One hand-turned piece locks a classroom robot's front and rear panels together. A pupil pushes it in from the front, turns it 90°, and takes it out again the same way.

Measured in mm along the key's axis, rearward from the axle:

- Front panel: -14.5 to -12, with an upright slot 3 x 18.4 and turning room of 6.5 radius, stopped at 90°.
- Gearboxes: -11.25 to 11.25, their faces 6.2 to each side of the axis.
- Rear panel: 12 to 14.5, with an upright opening 18.4 long: a round hole of 6.3 radius, from which straight flanks taper to 3 wide at the top and bottom ends. The key's shoulders climb on these flanks as it turns.
- Battery panel: 19 to 21.5. Two spring fingers stand 15.36 apart, with seats 17.36 apart, and grip the turned end.
- Wheels leave 31 free on each side of the axis for fingers.
- Panel thickness varies by 0.2.
- It must hold through 0.7 m falls of the 196 g robot. 2,000 a year.

A flat key passes a narrow slot one way and catches behind it the other way. One laser cut in 2.5 mm MDF gives the whole profile.

The grip is 21 mm wide at the panel, more than the slot's 18.4 mm, so it stops the key at the right depth. It stands 7 mm proud for the fingers. The neck is 12 mm wide where it turns in the panels. Between the gearboxes it narrows to 10.4 mm: its corners then sweep 5.35 mm and clear each gearbox by 0.85 mm.

Behind the rear panel the bit widens to 17.4 mm and catches 2.4 mm on each side. Its shoulders start 0.2 mm behind the panel and slope back by 0.6 mm, so that a thick panel is climbed and not jammed. The bit runs on to the battery panel's rear face, where the fingers' seats hold it. Small chamfers on its end ease it in.

CAD program (OpenSCAD, mm):

```openscad
// Key.

$fn = 96;

SHEET = 2.5;  // fibreboard of all wooden pieces
PLAY = 0.3;  // the waist begins to widen this far short of each plate
PLATE_Y = 12;  // from the axle to the front and to the rear plate
KEY_W = 17.4;
KEY_NECK = 12;
// wider than the slot, it stops the key where it can turn
GRIP_W = 21;
GRIP_TOP = 16;
GRIP_L = 7;
GRIP_R = 4;
KEY_WAIST = 10.4;  // where it turns between the gearboxes
// its bit turns behind the rear plate, with room and ramps for a thick sheet
KEY_SPARE = 0.2;
KEY_LAND = 14;
KEY_RAMP = 0.6;
LEAD_IN = 1;  // twice the chamfer on the bit's end
BATTERY_PLATE_Y = 19;

// A symmetric outline from its right half.
function both_sides(half) =
    concat(half, [for (i = [len(half) - 1 : -1 : 0]) [-half[i].x, half[i].y]]);

// A rounded corner about centre c, from angle a0 to a1.
function arc(c, r, a0, a1, steps = $fn / 4) =
    [for (i = [0 : steps]) let (a = a0 + (a1 - a0) * i / steps) c + r * [cos(a), sin(a)]];

face = PLATE_Y + SHEET;
step = (KEY_NECK - KEY_WAIST) / 2;
inner = PLATE_Y - PLAY;
land = face + KEY_SPARE;
end = BATTERY_PLATE_Y + SHEET;

// the grip's end turns by this angle into its slanted side
turn = atan2(GRIP_L - 1, (GRIP_W - GRIP_TOP) / 2);
grip_centre = [GRIP_TOP / 2 - GRIP_R * tan(turn / 2), -face - GRIP_L + GRIP_R];

grip = concat(
    arc(grip_centre, GRIP_R, -90, turn - 90),
    [[GRIP_W / 2, -face - 1], [GRIP_W / 2, -face], [KEY_NECK / 2, -face]]
);
waist = [
    [KEY_NECK / 2, -inner - step],
    [KEY_WAIST / 2, -inner],
    [KEY_WAIST / 2, inner],
    [KEY_NECK / 2, inner + step]
];
bit = [
    [KEY_NECK / 2, land],
    [KEY_LAND / 2, land],
    [KEY_W / 2, land + KEY_RAMP],
    [KEY_W / 2, end - LEAD_IN / 2],
    [KEY_W / 2 - LEAD_IN / 2, end]
];

module key() {
    linear_extrude(SHEET)
        polygon(both_sides(concat(grip, waist, bit)));
}

key();
```
